The hub is the driven middle of a brake caliper spreader: a ratchet handle turns it, and it runs two jaws apart. Datum: its end face, z = 0.

- Stud: M16 x 2 right hand, threaded to z = 27.4 when closed. It withdraws 20 mm in ten turns.
- Cup nut: M24 x 1 left hand, 26 mm outside. When closed, its mouth stops on the hub at z = 11 and its floor is at 27.6. It runs off by 10 mm.
- Spring: 20.4 mm outside, round the stud, seated on the hub at z = 10 and on the nut's floor.
- Handle: two 3 mm strips with 26.25 mm holes, inner faces 4.5 mm apart, centred on z = 5.7. They must locate the hub. Between them is a 33.6 mm chamber and a 4 mm thick pawl.

The ratchet must step within 15 degrees. Torque reaches 35 N m, thrust 8.5 kN. Make 20,000 a year.

Everything is stacked in 27.4 mm, 0.2 mm short of the nut's floor. The first 10 mm is the web with the stud's thread, which keeps 7.4 mm of overlap when open. Beyond it a 20.8 mm bore takes the spring, and the M24 thread is outside.

The 26 mm journals run in the strips. Between them stands a wheel 4.2 mm wide, which the strips trap with 0.15 mm each side. Thirty teeth of module 1 give 12 degree steps and a 32.2 mm tip circle that clears the chamber. The roots lie at 28.1 mm, above the journals, so a hob runs out freely. The 25 degree stub form gives the teeth a broad root for 35,000 / 15 = 2.3 kN.

The thinnest wall is 0.9 mm, at the relief behind the outer thread: 8,500 / 61 is about 140 MPa. I use 42CrMo4, cold formed to a hollow blank, then turned, threaded, hobbed and hardened to about 45 HRC. The quench distorts so thin a sleeve, so the M24 thread is first cut with its pitch diameter 0.1 mm smaller than usual, to keep play in the nut.

The model, in CadQuery:

```python
"""Hub. Far end on z = 0."""

import math
import cadquery as cq

CLOSED = 40
CHAMFER, THREAD_CHAMFER = 0.3, 0.6
PLATE_T = 4
FLANGE_T = 3
NUT_D, NUT_L = 26, 18
NUT_THREAD = 24
NUT_DEPTH = 16.6
RELIEF_W = 2
END_PLAY = 0.2  # from the nut's floor to the ends of hub and stud, when closed
HUB_D, HUB_BORE, HUB_RELIEF_D = NUT_D, 20.8, 22.6
WEB_L = 10  # inside thread
TEETH, MODULE, PRESSURE_ANGLE, SHIFT = 30, 1, 25, 0.3  # stub teeth with a broad root
WHEEL_D, WHEEL_W = 32.2, 4.2
SHOULDER = CLOSED - 2 * PLATE_T - FLANGE_T - NUT_L  # from the hub's far end to the seat of the nut
HUB_L = SHOULDER + NUT_DEPTH - END_PLAY  # fully open, 7.4 mm of the stud's thread and 6.4 mm of the nut's stay engaged
WHEEL_AT = 5.7  # from the hub's far end to the handle's middle plane
STUD_D = 16


def turned(profile):
    """A half section of (radius, z) points, revolved about z."""
    return cq.Workplane("XZ").polyline(profile).close().revolve(360, (0, 0, 0), (0, 1, 0))


def tooth_flank(side):
    """Points of the involute on one side of the gap that lies on the x axis."""
    pitch_r = MODULE * TEETH / 2
    base_r = pitch_r * math.cos(math.radians(PRESSURE_ANGLE))

    def involute(r):
        angle = math.acos(min(base_r / r, 1))
        return math.tan(angle) - angle

    points = []
    for height in (-1.25, -0.5, 0, 0.5, 1):
        r = pitch_r + (height + SHIFT) * MODULE
        angle = (math.pi / 2 - 2 * SHIFT * math.tan(math.radians(PRESSURE_ANGLE))) / TEETH + involute(r) - involute(pitch_r)
        points.append((r * math.cos(angle), side * r * math.sin(angle)))
    return points


def toothed_wheel():
    plane = cq.Workplane("XY", origin=(0, 0, WHEEL_AT - WHEEL_W / 2))
    left, right = tooth_flank(1), tooth_flank(-1)
    gap = (
        plane.spline(left)
        .lineTo(*right[-1])
        .spline(right[-2::-1], includeCurrent=True)
        .close()
        .extrude(WHEEL_W)
        .val()
    )
    gaps = cq.Workplane("XY").polarArray(0, 180 / TEETH, 360, TEETH).eachpoint(lambda loc: gap.moved(loc))
    return plane.circle(WHEEL_D / 2).circle(STUD_D / 2).extrude(WHEEL_W).cut(gaps)


hub = turned([(STUD_D / 2, 0), (HUB_D / 2 - CHAMFER, 0), (HUB_D / 2, CHAMFER), (HUB_D / 2, SHOULDER), (HUB_RELIEF_D / 2, SHOULDER),
              (HUB_RELIEF_D / 2, SHOULDER + RELIEF_W), (NUT_THREAD / 2, SHOULDER + RELIEF_W), (NUT_THREAD / 2, HUB_L - THREAD_CHAMFER),
              (NUT_THREAD / 2 - THREAD_CHAMFER, HUB_L), (HUB_BORE / 2, HUB_L), (HUB_BORE / 2, WEB_L), (STUD_D / 2, WEB_L)])

result = hub.union(toothed_wheel())
```
